The inner side of a robot thumb's first segment needs a soft gripping surface that passes contact forces of up to 30 N to a sensor film beneath it. It is bonded to a hard shell of two halves, which meet along the middle line of the pad's seat. The seat is 33 mm long and at least 16 mm wide, is flat lengthwise and falls away by 1° to both sides from that line; the film, 10 x 18 x 0.3 mm, is already glued to the middle of that seat. The shell's rounded surface would stand up to 2.6 mm above the seat if it ran on, and the pad should continue that curve; it rubs against boxes and tool handles all day, and 500 are needed a year.

What matters is grip, wear and a sound bond. NBR rubber resists rubbing better than silicone and holds with plain contact adhesive. The pad is pressed in a simple mould that parts at the pad's edge.

It is 15 mm wide and just under 33 mm long, with 0.05 mm left at each end and under the back for the adhesive. The back follows the seat's 1° fall. The front continues the shell's curve but stands 0.25 mm proud of it, so an object touches rubber before hard plastic. At its thickest the pad measures about 2.8 mm.

A pocket in the back, 10.4 by 18.4 mm and about 0.3 mm deep, takes the film with 0.2 mm to spare on each side. The rubber round it then lies down on the seat and bonds there, while the rubber over the film passes the contact force on.

The part in build123d (millimetres):

```python
"""Thumb pad, drawn from the segment's base joint: its length runs along Z and its gripping face looks toward -Y.
The seat's middle line lies at y = -16.9, from z = 13 to 46."""

import math
from bisect import bisect
from itertools import accumulate
from build123d import *

FILM = 0.3  # thickness of a tactile array
DRAFT = 1
THUMB_PAD_Y = -16.9
THUMB_PAD_ENDS = (13, 46)
THUMB_FILM = (10, 18)
THUMB_ROWS = [(z, y0, y1, -t, t, (3.6, 3.6), 0) for z, y0, y1, t in
              [(-2, -15, 15.1, 12.6), (10, -17.5, 18.4, 12.8), (24, -19.5, 20, 12.8), (37, -19.4, 21, 12.8), (50, -18.3, 20.8, 12.8), (60, -17, 19.3, 12.6), (68, -16, 17, 12.3)]]
BOND = 0.05


def side(x=0):
    return Plane.YZ.offset(x)


def front(y=0):
    return Plane.XZ.offset(-y)


def outline(plane, corners):
    """A polygon; a third number rounds that corner."""
    with BuildSketch(plane) as sketch:
        Polygon(*[c[:2] for c in corners], align=None)
        for a, b, *radius in corners:
            if radius and radius[0]:
                fillet(sketch.vertices().sort_by_distance((a, b, 0))[0], radius[0])
    return sketch.sketch


def corners_of(a0, a1, b0, b1):
    return [(a0, b0), (a1, b0), (a1, b1), (a0, b1)]


def oblong(plane, a0, a1, b0, b1, radius=0):
    return outline(plane, [(*p, radius) for p in corners_of(a0, a1, b0, b1)])


def across(sketch, width, mode=Mode.ADD):
    extrude(sketch, amount=width / 2, both=True, mode=mode)


def section(z, x0, x1, y0, y1, fullness, mid, half, slope):
    """One outline of a loft; both sides lean in from the widest line by the draft's slope. half: -1 front, 1 back, 0 whole."""
    x, wide, edges, count = (x0 + x1) / 2, (x1 - x0) / 2, [], 20
    for high, power in zip((y0 - mid, y1 - mid), fullness):
        lean, turns = min(slope * abs(high), 0.6 * wide), [k * math.pi / 400 for k in range(401)]
        rise = [abs(math.sin(t)) ** (2 / power) if 0 < k < 400 else 0 for k, t in enumerate(turns)]
        fine = [(x + (wide - lean * r) * math.copysign(abs(math.cos(t)) ** (2 / power), math.cos(t)), mid + high * r) for t, r in zip(turns, rise)]
        run = [0, *accumulate(math.dist(a, b) for a, b in zip(fine, fine[1:]))]
        spots = [(bisect(run, s := run[-1] * k / count) - 1, s) for k in range(1, count)]
        inner = [[a + (b - a) * (s - run[i]) / (run[i + 1] - run[i]) for a, b in zip(fine[i], fine[i + 1])] for i, s in spots]
        ways = [Vector(-lean, way * high, 0).normalized() * (run[-1] / count) for way in (1, -1)]
        edges.append(Edge.make_spline([Vector(*p, z) for p in (fine[0], *inner, fine[-1])], ways, parameters=list(range(count + 1)), scale=False))
    return Wire([edges[half > 0], Edge.make_line((x0, mid, z), (x1, mid, z))] if half else edges)


def even(rows, count):
    """Rows at even steps, on curves that pass through the given ones and never overshoot them."""
    flat = [(*r[:5], *r[5], r[6]) for r in rows]
    steps = [math.hypot(b[0] - a[0], max(abs(v - u) for u, v in zip(a[1:5], b[1:5]))) for a, b in zip(flat, flat[1:])]
    rates = [[(v - u) / h for u, v in zip(a, b)] for a, b, h in zip(flat, flat[1:], steps)]
    slopes = [rates[0], *([2 * p * q / (p + q) if p * q > 0 else 0 for p, q in zip(a, b)] for a, b in zip(rates, rates[1:])), rates[-1]]
    out = []
    for i in range(count):
        s, k = i * sum(steps) / (count - 1), 0
        while k < len(steps) - 1 and s > steps[k]:
            s, k = s - steps[k], k + 1
        t, h = s / steps[k], steps[k]
        r = [(1 + 2 * t) * (1 - t) ** 2 * a + t * (1 - t) ** 2 * h * p + t * t * (3 - 2 * t) * b + t * t * (t - 1) * h * q for a, b, p, q in zip(flat[k], flat[k + 1], slopes[k], slopes[k + 1])]
        out.append((*r[:5], (r[5], r[6]), r[7]))
    return out


def body(rows, wall=0, half=0, draft=1.5, count=12):
    """A smooth solid along Z through the rows, or the same a wall further in (further out, if negative)."""
    rows, sections = even(rows, count), []
    for k, row in enumerate(rows):
        a, b = rows[max(k - 1, 0)], rows[min(k + 1, count - 1)]
        steep = [math.hypot(1, (b[i] - a[i]) / (b[0] - a[0])) for i in range(1, 5)]
        sizes = [v + wall * s * way for v, s, way in zip(row[1:5], steep, (1, -1, 1, -1))]
        sections.append(section(row[0], *sizes, row[5], row[6], half, math.tan(math.radians(draft)) * max(steep[:2])))
    return Solid.make_loft(sections)


def film_room(plane, size, middle):
    return oblong(plane, -size[0] / 2 - 0.2, size[0] / 2 + 0.2, middle - size[1] / 2 - 0.2, middle + size[1] / 2 + 0.2)


def thumb_seat(grown=0):
    """All that lies beyond the seat of the base pad; the seat falls away to both sides by the draft."""
    fall, (z0, z1) = 15 * math.tan(math.radians(DRAFT)), THUMB_PAD_ENDS
    with BuildPart() as seat:
        loft([oblong(side(x), -30, THUMB_PAD_Y + grown + fall * (x != 0), z0 - grown - fall * (x != 0), z1 + grown + fall * (x != 0)) for x in (-15, 0, 15)], ruled=True)
    return seat.part


def thumb_pad_form():
    with BuildPart() as form:
        add(body(THUMB_ROWS, -0.25, 0, count=10).rotate(Axis.Z, 90))
        add(thumb_seat(-BOND), mode=Mode.INTERSECT)
        across(oblong(side(), -30, 0, 0, 60), 15, Mode.INTERSECT)
    return form.part


def thumb_pad_room():
    with BuildPart() as room:
        extrude(film_room(front(THUMB_PAD_Y + 0.5), THUMB_FILM, sum(THUMB_PAD_ENDS) / 2), amount=0.5 + FILM + BOND)
    return room.part


form = thumb_pad_form()
room = thumb_pad_room()

with BuildPart() as piece:
    add(form)
    add(room, mode=Mode.SUBTRACT)

result = piece.part
```
